We're after the hollow push rod of an electric cylinder. Its front end meets the collar of a rod end, which is the datum; the rod end has an M27 x 1 plug, 14 mm long. The rear end screws into the piston's M30 x 1 socket, 17 mm deep, whose floor is 313 mm from the datum.

The outside slides at 500 mm/s through a 30 mm lined bush and a polyurethane wiper. Inside, a 25 mm ball screw turns, with a plastic support of 25.7 mm diameter on its tip that slides along the bore. Load is 3.9 kN, push and pull, acting up to 277 mm ahead of the bush's middle. The exposed part meets indoor air and dust. Make 1,000 a year.

The rod must resist rust, run smoothly outside and guide a support inside. Drawn tube in stainless 304 does this without plating, and saves drilling 313 mm of solid bar.

The outside is ground to 29.96 mm and polished for bush and wiper. The bore is honed to 26 mm, which clears the screw by 0.5 mm and the support by 0.15 mm all round.

The weakest section is the root of the M30 x 1 thread, with 119 mm² left: 3,900 / 119 = 33 MPa. As a free column 277 mm long, the tube would yield long before its Euler load of about 106 kN. A 2 mm wall is therefore ample, and the threads set it more than the load does. The front thread is 17 mm deep, so the 14 mm plug cannot bottom before its collar seats. A 0.7 mm chamfer outside the rear end starts the M30 thread, and one of 0.3 mm outside the front end spares the wiper. The front thread's mouth has none; the plug's own chamfer starts it.

The model, in CadQuery:

```python
"""Rod."""

import cadquery as cq

RUN_PLAY = 0.04  # off the rod, in its bush
FRONT_CAP_L = 32
STROKE = 200
OVERTRAVEL = 12
FULL_TRAVEL = STROKE + 2 * OVERTRAVEL
SPIGOT_L = 6
BUFFER_L = 16
FRONT_RECESS_L = 9
S_FRONT_SPIGOT = FRONT_CAP_L + SPIGOT_L
S_FRONT_BUFFER = S_FRONT_SPIGOT - FRONT_RECESS_L
ROD_D, ROD_BORE = 30, 26
ROD_SHOULDER = 37
FLATS_L = 8
COLLAR_L = 2
PLUG_D = 27
ROD_TAP_L = 17
S_ROD = -ROD_SHOULDER + FLATS_L + COLLAR_L
SOCKET_L = 17
S_PISTON = S_FRONT_BUFFER + BUFFER_L + FULL_TRAVEL
ROD_L = S_PISTON + SOCKET_L - S_ROD

result = (
    cq.Workplane("XY")
    .circle((ROD_D - RUN_PLAY) / 2)
    .extrude(ROD_L)
    .faces("<Z").edges().chamfer(0.3)
    .faces(">Z").edges().chamfer(0.7)
    .faces("<Z").workplane(origin=(0, 0, 0))
    .cboreHole(ROD_BORE, PLUG_D, ROD_TAP_L)
    .faces(">Z").edges(cq.selectors.RadiusNthSelector(0)).chamfer(0.3)
)
```
